The open player bay of a TV console needs a back. The bay is 464 wide and 580 high, and is framed on all four sides by grooves 4.5 wide and 6 deep. The back slides down from above before the top panel goes on, and then has to keep the cabinet from racking sideways.

Two shelves divide the bay. Their undersides are 181.3 and 380.7 above the floor panel, and they are 18 thick. Each of the three openings holds a player with leads, and plugs up to 50 across must pass through to the wall side. The room is dry and heated. We build 2,000 cabinets a year, with one of these in each.

A thin sheet held in grooves on four edges resists racking in its own plane, so 4 mm MDF does the job and has 0.5 mm of play in the groove's width. It measures 475.2 x 591.2 mm. That leaves 0.4 mm at each side for sliding down, and 0.8 mm above when it stands on the lower groove's floor.

Each opening gets its own 65 mm hole, centred in the width, which passes a 50 mm plug with room to tilt it. The lower two holes are centred 45 mm below the shelves, so 12.5 mm of sheet remains between hole and shelf. The top one sits at mid height of its opening, 489.3 mm above the floor panel.

The outline and all three holes are routed in one clamping, and the sheet needs no other work.

CAD program (OpenSCAD, mm):

```openscad
// Centre back. z = 0 is its lower edge, on the groove's floor, 6 mm below the floor panel's upper face.

$fn = 96;

HEIGHT = 780;
THICK = 25;  // top, bottom and sides
BOARD = 18;  // dividers, shelves and doors: the nearest stock sheets
OPEN_W = 464;  // centre bay
FOOT_H = 10;
LEG_H = 140;
BACK_T = 4;
GROOVE_DEEP = 6;
BACK_PLAY = 0.4;
CABLE_D = 65;
CABLE_DROP = 45;  // the lower two centre openings have their cable holes close under the shelves
BASE_Z = FOOT_H + LEG_H;
DECK_Z = BASE_Z + THICK;
TOP_Z = HEIGHT - THICK;
INNER_H = TOP_Z - DECK_Z;
OPENING_H = (INNER_H - 2 * BOARD) / 3;
OPEN_SHELF_ZS = [OPENING_H, 2 * OPENING_H + BOARD];  // undersides, above the deck
CABLE_Z = INNER_H - OPENING_H / 2;

bay_width = OPEN_W;
hole_zs = [CABLE_Z, for (z = OPEN_SHELF_ZS) z - CABLE_DROP];

lap = 2 * (GROOVE_DEEP - BACK_PLAY);
eps = 0.01;

module sheet() {
    difference() {
        translate([-(bay_width + lap) / 2, 0, 0])
            cube([bay_width + lap, BACK_T, INNER_H + lap]);
        for (z = hole_zs)
            translate([0, -eps, GROOVE_DEEP + z])
                rotate([-90, 0, 0])
                    cylinder(d = CABLE_D, h = BACK_T + 2 * eps);
    }
}

sheet();
```
